Design the finger grip for a spring-loaded locking pin on a folding drone arm. The crew pulls it to release the arm, and reads from it whether the arm is locked.

The pin's stem is 2.52 mm in diameter and comes out of a round boss 7 mm across. One plate lies 5 mm above the pin's axis and another 11 mm below it. Measured from the boss's end face, the stem's tip stands at 6.1 mm when locked, 8.4 mm when unlocked and 9.2 mm when fully pulled. The pin may sink another 1.1 mm as the seat wears, and the grip must not stop it short of that. It also keeps the pin from falling inward, so it has to stay on the stem for good. The pull is up to about 9 N. It is used outdoors, with cold or dusty fingers, and we need 1,800 a year.

The grip must hold on a plain stem, give fingers an edge, and leave 1.1 mm for wear.

It is 5 mm long and sits flush with the stem's tip. Its inner face is then 1.1 mm off the boss when locked, which just uses up the wear allowance, and 3.4 mm off when unlocked. That difference is what the crew sees.

A 5.5 mm neck, 2.5 mm long, carries a 9 mm head, which clears the upper plate by 0.5 mm. Fingertips get a 1.75 mm lip to pull on, with 3.6 mm between lip and boss even when locked.

The bore is 2.5 mm, a 0.02 mm press on the stem over nearly the full length, which needs no screw or glue for a 9 N pull. A 0.3 mm chamfer leads the stem in. The piece is turned from 6061-T6 and anodised, with the bore masked to keep the press fit.

The part in build123d (millimetres):

```python
"""Lock knob. Pressed on flush with the stem's end, it keeps the pin captive; it stands close to the boss only when the arm is locked.
z = 0 is the knob's inner face, which looks at the boss, and z runs outward along the stem."""

from build123d import *

BREAK = 0.4
LOCK_STEM_D = 2.5
LOCK_KNOB_D, LOCK_KNOB_L, LOCK_NECK_D, LOCK_NECK_L = 9, 5, 5.5, 2.5


def half_section(points):
    """Half the section of a round piece, from (radius, z) points."""
    with BuildSketch(Plane.XZ) as section:
        Polygon(*points, align=None)
    return section.sketch


LOCK_KNOB_SECTION = [
    (LOCK_NECK_D / 2, 0), (LOCK_NECK_D / 2, LOCK_NECK_L), (LOCK_KNOB_D / 2 - BREAK, LOCK_NECK_L), (LOCK_KNOB_D / 2, LOCK_NECK_L + BREAK),
    (LOCK_KNOB_D / 2, LOCK_KNOB_L - BREAK), (LOCK_KNOB_D / 2 - BREAK, LOCK_KNOB_L)]
points = [(LOCK_STEM_D / 2, 0.3), (LOCK_STEM_D / 2 + 0.3, 0), *LOCK_KNOB_SECTION, (LOCK_STEM_D / 2, LOCK_KNOB_L)]

with BuildPart() as part:
    revolve(half_section(points), Axis.Z)

result = part.part
```
